On a mower with a powered deck lift, one actuator pushes on each side. If an actuator comes loose from its crank, the other must still move both front cranks together. If one side jams or an actuator stops, that crank stands still, as the actuators are self-locking, and the other actuator's full push must not turn the two cranks far apart. Design the member that joins them. Its axis runs parallel to the cranks' pivot, 102 mm from it. The two cranks stand with their inner faces 226 mm from the machine's centre plane. A second plate on each side, whose inner face is 287 mm from that plane, closes the fork round the actuator's eye. One actuator can send 105 N m across. The lift moves slowly, outdoors; 800 machines are built a year.

The load is twist together with bending, and a round tube carries both in every position of the lift. I saw it from S235 tube, 22 mm outside with a 2.5 mm wall, with no further machining.

If all 105 N m crosses as twist, the section's 14,800 mm⁴ gives 105,000 × 11 / 14,800 = 78 MPa. Between the cranks, 452 mm apart, it winds up by about 2.3 degrees. That is acceptable for a jam, and far less is left when both actuators push. Because the tube sits 102 mm off the pivot, it also bends as the cranks turn apart, which relieves the twist. I estimate up to 155 MPa of bending, below the 235 MPa yield.

The tube is 574 mm long and runs in one piece through both cranks, ending square against the inner faces of the outer plates. One straight length therefore lines up all four plates in the welding jig, and each actuator's fork is tied at both of its sides.

CAD program (CadQuery, mm):

```python
"""Torque tube. Its axis is z and one end lies at z = 0; the machine's centre plane is at z = 287."""

import cadquery as cq

BODY_X = 302
SIDE_T = 2.5
INSIDE_X = BODY_X - SIDE_T
RAIL_W = 20
RAIL_X = INSIDE_X - RAIL_W
TORQUE_D = 22
TORQUE_WALL = 2.5
ACTUATOR_X = RAIL_X - 3.5
ROD_D = 20
FORK_X = ACTUATOR_X + ROD_D / 2 + 1
TORQUE_TUBE_L = 2 * FORK_X
outside = TORQUE_D
bore = TORQUE_D - 2 * TORQUE_WALL
length = TORQUE_TUBE_L

result = cq.Workplane("XY").circle(outside / 2).circle(bore / 2).extrude(length)
```
